This is the hinged top cover of a driverless carrier's body; it also holds the control desk. Datum: x forward from the hinge line, heights from the floor, y from the centre line.

- Fixed cover behind, at x = -2: sides at y = ±325 up to 995, then 47° slopes to a flat top at 1,130.
- Body walls: outside at ±325 and x = 520. Their top edge falls from 887 at the hinge to 869 in front and carries 4.8 mm foam that wants squeezing by about a third.
- Two hinges at y = ±170, axis 6 above the top, each with two M5 screws at x = 22, 30 apart. Opens 70°.
- A damped 200 N gas strut holds it open; the strut's boss is welded inside the wall at y = +325, at x = 450, height 915.
- Quarter-turn lock, 22.3 hole, front centre, height 965.
- Desk for a standing person: display with a 140 × 90 back and four M4 screws on 154 × 80, six 22 mm operators and one 22 mm socket.
- Damp, 2 to 8 °C. 45 a year; no moulds.

At 45 a year without moulds, the cover has to come from flat sheet. I use 3 mm mild steel: a top, three slopes and three upright walls, joined by six straight bends. Only the two front corners are left open, and they are welded.

The side slopes repeat the 47° of the fixed cover, so the two line up at the joint. The front gets the same slope, and this becomes the desk. It is about 167 long from bend to bend, enough for the display's 142 × 92 cut-out in the middle. The six operators stand in one row beside the display, 108 up the slope, and the socket sits lower at one end. All take 22.3 mm holes, as does the lock in the front wall.

The lower edge runs 3 above the body walls and follows their fall, so 4.8 mm foam is squeezed by 36 % along both sides and the front. The top falls 3° towards the front. A gap of 4 to the fixed cover leaves room for paint and for the hinge's swing. Left bare, this gap stands open for about 980 across the top, slopes and sides, and water drips through it into the body. So I ask the fixed cover's designer for a rubber strip 2 thick and 18 wide, glued under that cover's edge from x = -10 to 8. It laps 6 under this cover, where I keep the underside clear, and leads the water down to the body walls and out. At both feet its front corner is notched 5 × 5, because the foam on the walls starts at x = 3. The strip goes on last, with this cover hung and open, and its front edge is bevelled, so that the slopes and sides slide over it as the cover shuts.

CAD program (CadQuery, mm):

```python
"""Hood. Here x = 0 lies 260 behind the hinge line; heights count from the floor."""

from math import acos, cos, degrees, radians, sin, tan
import cadquery as cq

T3 = 3.04
CLEAR = {3: 3.4, 4: 4.5, 5: 5.5, 6: 6.6, 8: 9, 10: 11, 16: 17.5}
PANEL_HOLE = 22.3  # IEC 60947-5-1 operators and quarter-turn locks


def grid(us, vs):
    return [(u, v) for u in us for v in vs]


def moved(points, at):
    return [(u + at[0], v + at[1]) for u, v in points]


LENGTH = 780
HALF = 325
SHOULDER_Z, SHOULDER_FALL, TOP_Z, FACET, HOOD_FALL = 1000, 1, 1130, 47, 3
HOOD_X, SEAM_Z, SEAM_FALL = 260, 887, 2
HOOD_LOCK_Z = 965
HOOD_AXIS_UP = 6
HOOD_HINGE_Y = 170
LEAF_SCREWS = grid([22], [-15, 15])
DISPLAY_UP = 95
DISPLAY_BACK = (140, 90)
DISPLAY_SCREWS = grid([-77, 77], [-40, 40])
OPERATOR_UP, KEY_Y, BLACK_BUTTON_Y, WHITE_BUTTON_Y, SELECTOR_Y, PENDANT = 108, -216, (-170, -134, 154), 118, 190, (-232, 42)


def shoulder(x):
    return SHOULDER_Z - x * tan(radians(SHOULDER_FALL))


def seam(x):
    """The top edge of the side walls."""
    return SEAM_Z - (x - HOOD_X) * tan(radians(SEAM_FALL))


def facet_y(x, z):
    return HALF - (z - shoulder(x)) / tan(radians(FACET))


def hood_top(x):
    return TOP_Z + HOOD_AXIS_UP * (1 - 1 / cos(radians(HOOD_FALL))) - (x - HOOD_X) * tan(radians(HOOD_FALL))


def holes(d, points, depth, on):
    return cq.Workplane(on).pushPoints(points).circle(d / 2).extrude(-depth)


def folded(panels, bends, t, radius=None):
    """Sheet of thickness t behind the panels' outer faces, bent where a pair is listed; other meeting edges stay open for a corner weld."""
    r, gap, relief = radius or t, 0.25, t / 2
    panels = {name: [cq.Vector(*p) for p in points] for name, points in panels.items()}
    corners = [p for points in panels.values() for p in points]
    middle, normal, sides = sum(corners, cq.Vector()) * (1 / len(corners)), {}, {}
    for name, points in panels.items():
        n = sum((p.cross(q) for p, q in zip(points, points[1:] + points[:1])), cq.Vector()).normalized()
        if n.dot(points[0] - middle) < 0:
            n, points = n * -1, points[::-1]
        normal[name], sides[name] = n, list(zip(points, points[1:] + points[:1]))

    def neighbour(name, p, q):
        way = (q - p).normalized()
        for other in panels:
            for a, b in sides[other] if other != name else []:
                if max((a - p).cross(way).Length, (b - p).cross(way).Length) < 1e-3 and min((a - p).dot(way), (q - p).Length) - max((b - p).dot(way), 0) > 1:
                    return other

    pairs, tangent, pieces = [set(pair) for pair in bends], {}, []
    for name in panels:
        lines = []
        for p, q in sides[name]:
            other, way = neighbour(name, p, q), (q - p).normalized()
            bent = {name, other} in pairs
            lean = tan(acos(normal[name].dot(normal[other])) / 2) if other else 0
            lines.append((p + normal[name].cross(way) * ((r + t) * lean if bent else t * lean + gap * bool(other)), way, other if bent else None))
        trimmed = [a + u * ((b - a).cross(v).dot(normal[name]) / u.cross(v).dot(normal[name])) for (a, u, _), (b, v, _) in zip(lines[-1:] + lines, lines)]
        pieces.append(cq.Solid.extrudeLinear(cq.Wire.makePolygon(trimmed, close=True), [], normal[name] * -t))
        for k, (_, way, other) in enumerate(lines):
            if other:
                after = (k + 1) % len(lines)
                tangent[name, other] = trimmed[k] + way * (relief * bool(lines[k - 1][2])), trimmed[after] - way * (relief * bool(lines[after][2]))
    for first, second in bends:
        (p, q), (a, b) = tangent[first, second], tangent[second, first]
        way, n = (q - p).normalized(), normal[first]
        start, end = max(0, (b - p).dot(way)), min((q - p).Length, (a - p).dot(way))
        edge = [p + way * start, p + way * end]
        section = cq.Wire.makePolygon([*edge, edge[1] - n * t, edge[0] - n * t], close=True)
        centre = p - n * (r + t)
        pieces.append(cq.Solid.revolve(section, [], degrees(acos(n.dot(normal[second]))), centre, centre + n.cross(normal[second])))
    return cq.Workplane(obj=pieces[0].fuse(*pieces[1:]).clean())


def lateral(side, points):
    return [(x, side * y, z) for x, y, z in points]


CONSOLE = cq.Plane(origin=(LENGTH, 0, shoulder(LENGTH)), xDir=(0, 1, 0), normal=(sin(radians(FACET)), 0, cos(radians(FACET))))
HOOD_AXIS = cq.Vector(HOOD_X, 0, TOP_Z + HOOD_AXIS_UP)
LEAF_NORMAL = cq.Vector(sin(radians(HOOD_FALL)), 0, cos(radians(HOOD_FALL)))
HOOD_LEAF = cq.Plane(
    origin=HOOD_AXIS - LEAF_NORMAL * HOOD_AXIS_UP,
    xDir=cq.Vector(cos(radians(HOOD_FALL)), 0, -sin(radians(HOOD_FALL))),
    normal=LEAF_NORMAL,
)
FRONT = cq.Plane(origin=(LENGTH, 0, 0), xDir=(0, 1, 0), normal=(1, 0, 0))
HINGE_SCREWS = [p for y in (-HOOD_HINGE_Y, HOOD_HINGE_Y) for p in moved(LEAF_SCREWS, (0, y))]
OPERATORS = grid([KEY_Y, *BLACK_BUTTON_Y, WHITE_BUTTON_Y, SELECTOR_Y], [OPERATOR_UP])


def make_hood():
    rear, slope = HOOD_X + 2, tan(radians(FACET))  # the fixed cover's rubber strip laps 6 under this edge: keep it clear
    brow = (shoulder(LENGTH) + LENGTH * slope - hood_top(0)) / (slope - tan(radians(HOOD_FALL)))
    foot = [(x, HALF, seam(x) + T3) for x in (rear, LENGTH)]
    bend = [(x, HALF, shoulder(x)) for x in (rear, LENGTH)]
    crest = [(x, facet_y(x, hood_top(x)), hood_top(x)) for x in (rear, brow)]
    front = lambda low, high: [low[1], high[1], *lateral(-1, [high[1], low[1]])]
    panels = {"top": crest + lateral(-1, crest[::-1]), "slope 0": front(bend, crest), "wall 0": front(foot, bend)}
    for side in (-1, 1):
        panels[f"slope {side}"], panels[f"wall {side}"] = lateral(side, bend + crest[::-1]), lateral(side, foot + bend[::-1])
    display = (
        cq.Sketch()
        .push([(0, DISPLAY_UP)])
        .rect(DISPLAY_BACK[0] + 2, DISPLAY_BACK[1] + 2)
        .reset()
        .vertices()
        .fillet(3)
    )
    return (
        folded(panels, [pair for side in (-1, 0, 1) for pair in (("top", f"slope {side}"), (f"slope {side}", f"wall {side}"))], T3)
        .cut(holes(CLEAR[5], HINGE_SCREWS, T3, HOOD_LEAF))
        .cut(holes(PANEL_HOLE, [*OPERATORS, PENDANT], T3, CONSOLE))
        .cut(cq.Workplane(CONSOLE).placeSketch(display).extrude(-T3))
        .cut(holes(CLEAR[4], moved(DISPLAY_SCREWS, (0, DISPLAY_UP)), T3, CONSOLE))
        .cut(holes(PANEL_HOLE, [(0, HOOD_LOCK_Z)], T3, FRONT))
    )


result = make_hood()
```
